- One of two pins on which the loaded cradle of a welding positioner tilts. Distances run outward from the inner face of the cradle's hub.
- 0 to 152.4 mm: hub, bore 170.00 mm. The pin must turn with it and never creep out, though bending opens the fit on one side.
- At 25.4 mm a dog point of 14.8 mm comes in radially, 10 mm deep.
- 152.9 to 477.9 mm: fixed bushes, bore 180 mm.
- At 492.8 mm: two switch cams, screwed to the pin's end face on a 135 mm circle. Each has two M8 screws, one cam at 17° and 52°, the other at 135° and 170°, counted anticlockwise as seen from outside, with the dog point at 40°.
- Load: up to 610 kN across the pin, centred at 315 mm.
- Up to three 20 mm cables pass through its middle and twist.
- The pin goes in from outside. The lathe takes 350 x 500 mm. Eight a year.

The load acts 163 mm outside the hub, so the pin bends with 610 x 0.163 = 99 kN m. A 90 mm bore leaves room for three cables to twist. The 170 mm section round it has 445,000 mm³, which gives 223 MPa. Quenched and tempered 42CrMo4 carries that with room for the shoulder's notch, but only if the notch is rounded. The inside corner at the step lies just where the bending is worst. With the 0.4 mm or so that a turning tool leaves, the stress there would be about 3.8 times as high, 850 MPa. The steel, at about 30 HRC, yields near 650 MPa, and a crack could start. So the corner has a 2 mm radius, which brings the factor down to about 2.4 and the peak to 535 MPa. To clear it, the hub's designer is asked to enlarge the chamfer at the outer mouth of the bore from 1 mm to 2.5 mm. That leaves the step a ring 1.35 mm wide to stop against.

The seat is 170.09 mm, 0.09 over the hub's bore, and is shrunk in. The journal is 179.7 mm, for 0.3 mm of play. The step between them stops against the hub's outer face and sets the depth.

A radial hole, 15 mm across and 12 mm deep, takes the dog point. It is drilled through the hub once the pin is in, so the two line up. It lies deep inside the hub, away from the worst bending.

Four M8 holes, 20 mm deep, hold the cams. At 492.8 mm the pin just fits the lathe; seat and journal are then ground. The bore's mouths have 3 mm chamfers, to spare the cables.

The model, in build123d:

```python
"""Trunnion pin. The hole for the set screw's point is drilled through the hub once the pin is in, but is included in this model."""

from math import cos, radians, sin
from build123d import *

T51 = 50.8
T102 = 101.6
PITCH = {3: 0.5, 5: 0.8, 6: 1, 8: 1.25, 10: 1.5, 12: 1.75, 16: 2, 20: 2.5, 24: 3, 42: 4.5}  # ISO 261 coarse threads
LEAD_IN = 1  # chamfer on turned edges
CORNER_R = 2  # inside corner of the step; a 2.5 mm chamfer in the hub's mouth clears it
NEAR, FAR = SIDES = (1, -1)
TILT_RANGE = 135
GUARD_FALL = 26
SECTOR_X = 1318  # from the machine's middle to the inner face of the cradle's side plates
PIN_D, PIN_SEAT_D, PIN_BORE, PIN_END, PIN_PLAY, SHRINK = 180, 170, 90, 1760, 0.3, 0.09
PIN_X = SECTOR_X - T51
SET_SCREW_ANGLE = 40
DOG_HOLE_D = 15
DOG_HOLE_DEPTH = 12
CAM_PCD = 135
SWITCH_SPREAD = 18
CAM_SLOTS = (15, 50)
CAM_LEAD = 3  # a switch opens 1.7 mm in, so many degrees short of the ramp's top


def polar(radius, angle, centre=(0, 0)):
    return centre[0] + radius * cos(radians(angle)), centre[1] + radius * sin(radians(angle))


SWITCH_ANGLES = [-GUARD_FALL + s * SWITCH_SPREAD for s in SIDES]
CAM_ANGLES = (SWITCH_ANGLES[0] + CAM_LEAD, SWITCH_ANGLES[1] - TILT_RANGE - CAM_LEAD)  # of the ramps' tops, with the table level
CAM_SCREWS = [polar(CAM_PCD / 2, 180 - angle - s * slot) for s, angle in zip(SIDES, CAM_ANGLES) for slot in CAM_SLOTS]


def tapped(face, points, size, depth):
    """Blind tapped holes into a face, drilled two pitches deeper than the thread."""
    with Locations(*[face * Pos(*p) for p in points]):
        Hole(size / 2, depth)
        Hole((size - PITCH[size]) / 2, depth + 2 * PITCH[size])


def turned(profile, mode=Mode.ADD):
    """An outline of (radius, z), revolved about Z."""
    with BuildSketch(Plane.XZ) as outline:
        Polygon(*profile, align=None)
    revolve(outline.sketch, Axis.Z, mode=mode)


seat, journal, bore, c = (PIN_SEAT_D + SHRINK) / 2, (PIN_D - PIN_PLAY) / 2, PIN_BORE / 2, LEAD_IN
shoulder, length = T51 + T102, PIN_END - PIN_X
with BuildPart() as part:
    turned([(bore + 3 * c, 0), (seat - c, 0), (seat, c), (seat, shoulder), (journal - c, shoulder), (journal, shoulder + c), (journal, length - c), (journal - c, length), (bore + 3 * c, length), (bore, length - 3 * c), (bore, 3 * c)])
    fillet(part.edges().filter_by(GeomType.CIRCLE).filter_by_position(Axis.Z, shoulder - 0.1, shoulder + 0.1).sort_by(SortBy.RADIUS)[0], CORNER_R)
    tapped(Pos(0, 0, length), CAM_SCREWS, 8, 20)
    with Locations(Rot(0, 0, SET_SCREW_ANGLE) * Location((seat, 0, T51 / 2), (0, 90, 0))):
        Hole(DOG_HOLE_D / 2, DOG_HOLE_DEPTH)

result = part.part
```
